The motor drum of a robot's wheel stands out from a steel arm plate on a narrower neck. This part backs the drum up on one side, so that a knock doesn't all go into the neck's screws. Sizes are from the wheel's axis and the plate's face.

- Neck: 72 mm in diameter, up to 17 mm from the plate. It has cooling flutes and needs air. Eight M4 screws hold it to the plate, 30 mm from the axis.
- Drum: 104 mm in diameter, from 17 mm on. Its far end is 86 mm from the plate. It is aluminium and gets up to 75 °C hot.
- Screw heads under the drum's shoulder, 34 mm from the axis both ways, 5.5 mm wide.
- A cable gland on this side starts 33 mm from the plate.
- Fixing: two M5 screws through 5.5 mm holes in the plate, 49 mm from the axis and 14 mm to each side, 8 mm of thread engaged.
- Plate width: 70 mm.
- Design knock: 500 N toward this part. It must not strain the drum in normal running.
- Sixty a year, in wet pipe.

A block with a curved step catches the drum. I mill it from 6061-T6 flat bar, as the load is small and the shape needs only two sides.

The block is 66 mm wide and 28 high, so it ends 5 mm short of the gland. Its outside follows a 60 mm radius. The inner face stands 40 mm from the axis, which leaves 4 mm of air at the neck and clears the screw heads.

Above 16.9 mm the block is cut to a radius of 52.1 mm. The lip that remains is 7.9 mm thick and reaches 11 mm up the drum. With the block in the middle of its play, the gap is 0.1 mm at the side and under the shoulder. At the side that is too much. A 500 N knock at the drum's far end puts 43 N m into the 8 mm plate, which bends by 0.9 mrad between the neck and the saddle's screws: 0.03 mm at the lip's top. Left so, the gap stays open, and the neck's screws take the whole knock. The 5.5 mm holes don't hold the gap either, as they let the block shift by 0.25 mm each way. So I have the lip set at fitting, with the drum at 20 °C: lay a strip of 0.03 mm foil round the drum, slide the block in by hand until the lip pinches it, tighten the screws and pull the foil out sideways. At running heat the drum has grown by those 0.03 mm and just touches the lip. The lip then backs a hot drum up at once, and doesn't strain it in normal running.

A cold drum is still a miss. It is aluminium on a steel plate, so from 75 down to 20 °C it draws back from the lip by 52 x 0.000011 x 55 = 0.03 mm, as much as the knock closes. A lip set to touch the cold drum would strain the hot one instead. So the neck's screws must be able to take the whole knock. They are: 43 N m on eight M4 screws, 30 mm from the axis, is some 360 N a screw, and an M4 of class 8.8 takes 5,000 N.

A 500 N knock acts up to 86 mm from the plate and tips the block over its outer edge, 11 mm from the screws. Even if the neck took none of it, that is some 2,000 N a screw, and an M5 of class 8.8 takes 8,000 N. The M5 threads are blind, with 5 mm of metal above them.

The part in build123d (millimetres):

```python
"""Drive saddle. Cradles the drum on the -X side; z = 0 lies on the plate's face."""

from functools import cache
from math import radians, tan
from build123d import *

PLATE_T = 8
PLATE_IN = 32  # from the wheel's middle plane
PLATE_OUT = PLATE_IN + PLATE_T
DRUM_R = 52  # gear and motor housings
NECK_R = 36
NECK_Z = 57
SADDLE_R = 60
SADDLE_W = 66
SADDLE_H = 28
SADDLE_BOLTS = [(-49, -14), (-49, 14)]
COARSE = {3: 0.5, 4: 0.7, 5: 0.8, 6: 1, 8: 1.25, 10: 1.5, 12: 1.75, 16: 2}  # ISO 261 pitches
DOWN = (Align.CENTER, Align.CENTER, Align.MAX)


def from_below(points, z):
    return [Pos(x, y, z) * Rot(180, 0, 0) for x, y in points]


def half_section(*points):
    """The section of a turned piece: corners as (radius, z), or (radius, z, chamfer)."""
    outline = []
    for k, point in enumerate(points):
        here = Vector(point[:2])
        if len(point) == 2:
            outline.append(here)
        else:
            outline += [here + (Vector(other[:2]) - here).normalized() * point[2] for other in (points[k - 1], points[(k + 1) % len(points)])]
    with BuildSketch(Plane.XZ) as section:
        with BuildLine():
            Polyline(*outline, close=True)
        make_face()
    return section.sketch


@cache
def tapped_hole(d, grip):
    """A blind thread for a screw that goes in by grip, with its run-out and the tap drill's point."""
    pitch = COARSE[d]
    core, thread = round(d - pitch + 0.001, 1) / 2, grip + 1.6 * pitch
    drilled = thread + 1.7 * pitch
    with BuildPart() as hole:
        revolve(half_section((0, 0), (d / 2, 0), (d / 2, -thread), (core, -thread), (core, -drilled), (0, -drilled - core * tan(radians(31)))), Axis.Z)
    return hole.part


def tap(places, d, grip):
    with Locations(*places):
        add(tapped_hole(d, grip), mode=Mode.SUBTRACT)


def sink(places, d, depth):
    with Locations(*places):
        Cylinder(d / 2, depth, align=DOWN, mode=Mode.SUBTRACT)


with BuildPart() as saddle:
    with BuildSketch():
        Circle(SADDLE_R)
        with Locations((-SADDLE_R, 0)):
            Rectangle(2 * (SADDLE_R - NECK_R - 4), SADDLE_W, mode=Mode.INTERSECT)
    extrude(amount=SADDLE_H)
    sink([(0, 0, SADDLE_H)], 2 * DRUM_R + 0.2, SADDLE_H - (NECK_Z - PLATE_OUT) + 0.1)  # at fitting, a 0.03 foil on the cold drum sets the lip's side gap
    tap(from_below(SADDLE_BOLTS, 0), 5, 8)

result = saddle.part
```
